Two equal fingers on a parallel gripper hold a plastic component by its round stem. Design one finger.

Take the top edge of the jaw's outer face as datum. The face is 26 mm wide and 22 mm high, with two M4 threads 5 and 15 mm below the datum. It stands 34 mm from the stem's axis when closed and 39 mm when open. The stem is 24 mm across and has to be centred, with room around it when the jaws open.

A nest surrounds the stem. The finger runs down a flat channel 27 mm wide, whose floor lies 33.5 mm from the stem's axis, then reaches the stem through a window 24 mm wide and 14 mm high, with corners of 5.5 mm radius, centred 82 mm below the datum.

Each jaw closes with up to 79 N. The component weighs 0.5 kg, and pressing loads go elsewhere. A heater at 240 °C works nearby. Yearly need: 24.

The finger is an L: a flat strip down the nest and a toe reaching in through the window. I mill it in one piece from 7075-T6, so no joint between strip and toe can shift the grip.

The strip is 26 mm wide, 5 mm thick and 87 mm long. The toe's middle hangs 67 mm below the lower screw, whose hole leaves 21.5 mm of width. There the bending stress is 79 × 67 / (21.5 × 5² / 6) = 59 MPa, and the toe gives way by about 0.4 mm.

The toe is 20 mm wide and 10 mm high, leaving 2 mm on every side in the window and 0.55 mm at its rounded corners. It reaches 28.5 mm inward and ends in a 90° vee, 9 mm deep. A 24 mm stem touches both flanks at half the jaw's travel, so there is closing stroke in reserve. Fully open, the flanks stand 1.8 mm clear.

Two 4.5 mm holes take the M4 screws. Their play would let the strip swing against the channel's side, so set its edges flush with the jaw's, which is as wide, before tightening.

The part in FreeCAD (millimetres):

```python
"""Short finger."""

import FreeCAD as App
import Part
from FreeCAD import Vector

RIGHT = Vector(1, 0, 0)
CLEARANCE = {3: 3.4, 4: 4.5, 5: 5.5, 6: 6.6, 8: 9, 10: 11}
JAW_X = 34
FINGER_SCREWS = (5, 15)
FINGER_W, FINGER_T, FINGER_L, TOE_W, TOE_H, TOE_X, TOE_VEE = 26, 5, {"short": 87, "long": 105}, 20, 10, 5.5, 9  # a stem of 24 lies on the vees' flanks at half the jaws' stroke


def block(x0, x1, y0, y1, z0, z1):
    return Part.makeBox(x1 - x0, y1 - y0, z1 - z0, Vector(x0, y0, z0))


def drill(shape, d, points, way, depth):
    return shape.cut([Part.makeCylinder(d / 2, depth, p, way) for p in points])


def prism(corners, z, length):
    points = [Vector(x, y, z) for x, y in corners]
    outline = Part.makePolygon(points + points[:1])
    return Part.Face(outline).extrude(Vector(0, 0, length))


kind = "short"

length, reach = FINGER_L[kind], TOE_X - JAW_X
part = block(0, FINGER_T, -FINGER_W / 2, FINGER_W / 2, -length, 0)
part = part.fuse(block(reach, 0, -TOE_W / 2, TOE_W / 2, -length, TOE_H - length)).removeSplitter()
part = part.cut(prism([(reach, -TOE_VEE), (reach + TOE_VEE, 0), (reach, TOE_VEE)], -length, TOE_H))  # centres the stem
part = drill(part, CLEARANCE[4], [Vector(0, 0, -z) for z in FINGER_SCREWS], RIGHT, FINGER_T)

result = part
Part.show(result)
```
